Base plate of a 19 kg wheeled robot that is light at the tail, so weight far back is welcome. x from centre, y back from the wheel axle, z from the floor; underside at z 36.

- M5 screws from below into body posts at (±86, −45), (±86, 112) and shelf posts at (±107, −78), (±107, 112).
- M4 from below into hinge blocks at (±111.4, −57), (±111.4, −37) and stop pillars at (±112, 45).
- A rocking drive cradle moves outside x ±130. Front casters reach back to y −66, within x ±56.5.
- Rear caster bracket: bolts to a face at y 135 with M4 at x ±11, z 70 and 84. It carries 53 N, 39 behind that face. Casters and axle heads fill x ±56.5 from y 136.
- M4 threads for the skirt at (±90, −66), (±84, 134), for the battery strap at (±92, 67), and for an earth lead.
- Live charging posts, 8 in diameter, pass at (±64, 110).
- 1,000 a year.

Usually a robot's plate should be light. Here weight at the tail is useful, so it is 4 mm mild steel, laser cut, bent once and zinc plated. That thickness also takes M4 threads directly, which saves nuts on the skirt, strap, earth and caster screws.

The plate is 252 mm wide, 4 mm inside the cradle on each side. At the front it is notched back to y −58 to clear the casters. At the rear two tails run on to y 201 beside the casters, passing the axle heads with 3 mm to spare.

Between the tails a 52 mm wide tongue folds up to z 90 and forms the face for the caster bracket. The 53 N act 55 mm behind its root at y 119 and bend it there by 2.9 N m. On a 52 × 4 mm section that is 21 MPa, so thresholds leave ample reserve.

The charging posts pass through 14 mm holes, which keep the live screws well away from the earthed steel.

The part in FreeCAD (millimetres):

```python
"""Chassis, built with its underside at z = 0, which is 36 above the floor."""

import FreeCAD as App
import Part
from FreeCAD import Vector

Y = Vector(0, 1, 0)
Z = Vector(0, 0, 1)
SIDES = (1, -1)  # the robot's left, then its right
PLATE = 3
CLEAR = {3: 3.4, 4: 4.5, 5: 5.5, 6: 6.2}
CHASSIS_Z = 36
CHASSIS_T = 4
CHASSIS_HALF = [(58, -58), (82, -88), (126, -88), (126, 104), (103, 163), (63, 210), (56, 119)]
POST_X, POST_YS = 86, (-45, 112)
POSTS = [(s * POST_X, y) for s in SIDES for y in POST_YS]
SHELF_POST_X = 107
SHELF_POST_YS = (-78, POST_YS[1])
SHELF_POSTS = [(s * SHELF_POST_X, y) for s in SIDES for y in SHELF_POST_YS]
SKIRT_SCREWS = [(s * x, y) for s in SIDES for x, y in ((90, -66), (84, 134))]
MOTOR_X = 130
CASTER_YS = (-104, 174)
BRACKET_HALF = 26
BRACKET_REACH = 39
BRACKET_SPAN = (64, 90)
BRACKET_HOLES = [(s * 11, z) for s in SIDES for z in (70, 84)]
TAIL_Y = CASTER_YS[1] - BRACKET_REACH
CRADLE_Y = -47
HINGE_LENGTH = 12
HINGE_PLAY = 0.4
HINGE_X = MOTOR_X + PLATE + HINGE_PLAY - HINGE_LENGTH
HINGE_BLOCK = (20, 32, 20)
HINGE_BLOCKS, BLOCK_HOLES = [(s * (HINGE_X - HINGE_BLOCK[0] / 2), CRADLE_Y) for s in SIDES], [(0, s * 10) for s in SIDES]
PILLAR_X, PILLAR_Y = 112, 45
PILLARS = [(s * PILLAR_X, PILLAR_Y) for s in SIDES]
BATTERY_Y = 67
STRAP_SCREW_X = 92
CONTACT_X = 64
CONTACT_Y = 110
EARTH = (70, 135)
STRAP_SCREWS = [(s * STRAP_SCREW_X, BATTERY_Y) for s in SIDES]
BLOCK_SCREWS = [(x + u, y + v) for x, y in HINGE_BLOCKS for u, v in BLOCK_HOLES]
CHASSIS_TAPS = {4: SKIRT_SCREWS + STRAP_SCREWS + [EARTH]}


def prism(points, way):
    """A straight-sided solid from a closed outline, extruded along a vector."""
    return Part.Face(Part.makePolygon(points + points[:1])).extrude(way)


def holes(points, way, d, depth):
    """Round pins to cut away, from points along a direction."""
    return [Part.makeCylinder(d / 2, depth, p, way) for p in points]


def pierce(points, d):
    """Round holes through the chassis plate."""
    return holes([Vector(x, y, 0) for x, y in points], Z, d, CHASSIS_T)


def round_edge(shape, middle, radius):
    """Fillet the edge whose middle is at a point."""
    edges = [e for e in shape.Edges if e.CenterOfMass.distanceToPoint(middle) < 0.01]
    return shape.makeFillet(radius, edges)


outline = CHASSIS_HALF + [(-x, y) for x, y in CHASSIS_HALF[::-1]]
plate = prism([Vector(x, y, 0) for x, y in outline], Z * CHASSIS_T)
plate = plate.makeFillet(6, [e for e in plate.Edges if e.BoundBox.ZLength > CHASSIS_T / 2])

cuts = pierce(POSTS + SHELF_POSTS, CLEAR[5])
cuts += pierce(PILLARS + BLOCK_SCREWS, CLEAR[4])
cuts += pierce([(s * CONTACT_X, CONTACT_Y) for s in SIDES], 14)
for size, points in CHASSIS_TAPS.items():
    cuts += pierce(points, size)

# The tail is bent up from the plate to carry the caster bracket
top = BRACKET_SPAN[1] - CHASSIS_Z
inner_y = TAIL_Y - CHASSIS_T
section = [(100, 0), (TAIL_Y, 0), (TAIL_Y, top), (inner_y, top), (inner_y, CHASSIS_T), (100, CHASSIS_T)]
tail = prism([Vector(-BRACKET_HALF, y, z) for y, z in section], Vector(2 * BRACKET_HALF, 0, 0))
tail = round_edge(tail, Vector(0, inner_y, CHASSIS_T), CHASSIS_T)
tail = round_edge(tail, Vector(0, TAIL_Y, 0), 2 * CHASSIS_T)
cuts += holes([Vector(x, TAIL_Y, z - CHASSIS_Z) for x, z in BRACKET_HOLES], Y * -1, 4, CHASSIS_T)

chassis = plate.fuse(tail).removeSplitter().cut(cuts)

result = chassis.removeSplitter()
Part.show(result)
```
